In a lamp's ball head, this piece turns the push of a knob screw into the lift that locks the ball. It slides on a flat metal floor inside a round bore at least 18.8 mm across. The floor is anodised aluminium, and a 1/4-20 threaded hole, 6.35 mm across, runs through its centre; the piece must bridge it. Measured from the floor's centre, the M4 screw comes in level, 4.7 mm up, and its 3 mm flat tip stops 7.4 mm out when tight. Above is a nylon cup with a channel 9.4 mm wide. The channel's roof slopes at 40°, rises toward the screw and passes 1.5 mm above the floor's centre; the cup's foot ends 1.2 mm above the floor. The screw pushes with 750 N and the cup must rise with about 670 N. When the screw retreats, the piece must slide back by itself, even if its grease has dried out. 200,000 are needed a year.

The screw's tip presses 750 N onto 7 mm², about 106 MPa. That would dent nylon, so the wedge is die-cast in zinc and tumbled.

Its top follows the channel's 40° slope. The cup's load drives it back as long as the slope is more than the friction angles of both faces together. Dry zinc on nylon, at about 0.25, takes 14°, which leaves 26°, or a coefficient of 0.49, for the metal floor.

It is 9 mm wide, which leaves 0.4 mm in the channel, and about 8.5 mm long. Its thin end stops over the threaded hole, so it bridges the hole by its width: at the widest point, 1.3 mm of the foot still rests on the floor at each side. The slope gives some 78 mm² of contact, so the cup sees about 12 MPa. The thin end stops at 0.6 mm high rather than at a feather edge, which would not fill. The top is cut flat 6.8 mm above the floor. The mould parts on the flat foot, and the sides have 1° of draft.

CAD program (OpenSCAD, mm):

```openscad
// Wedge. It is greased, and steep enough to back off when dry. The origin is the ball's centre, 15 mm above the floor's centre; x points to the screw

$fn = 96;

DRAFT = 1;
HEAD_H = 26;
BALL_SUNK = 5;
PLUG_L = 6;
// from the ball's centre
WEDGE_ANGLE = 40;
WEDGE_MID = -13.5;
WEDGE_TOP = -8.2;
WEDGE_W = 9;
SCREW_TIP = 7.4;
KNOB_Z = -10.3;
HEAD_FOOT = BALL_SUNK - HEAD_H;
PLUG_TOP = HEAD_FOOT + PLUG_L;

// A drafted block on the floor, cut off at the wedge's slope.
module ramp(start, end, width, top) {
    length = end - start;
    height = top - PLUG_TOP;
    inset = height * tan(DRAFT);

    difference() {
        translate([(start + end) / 2, 0, PLUG_TOP])
            linear_extrude(height = height, scale = [1 - 2 * inset / length, 1 - 2 * inset / width])
                square([length, width], center = true);

        translate([0, 0, WEDGE_MID])
            rotate([0, -WEDGE_ANGLE, 0])
                translate([-25, -25, 0])
                    cube(50);
    }
}

toe = (PLUG_TOP + 0.6 - WEDGE_MID) / tan(WEDGE_ANGLE);

ramp(toe, SCREW_TIP + (KNOB_Z - PLUG_TOP - 1.5) * tan(DRAFT), WEDGE_W, WEDGE_TOP);
```
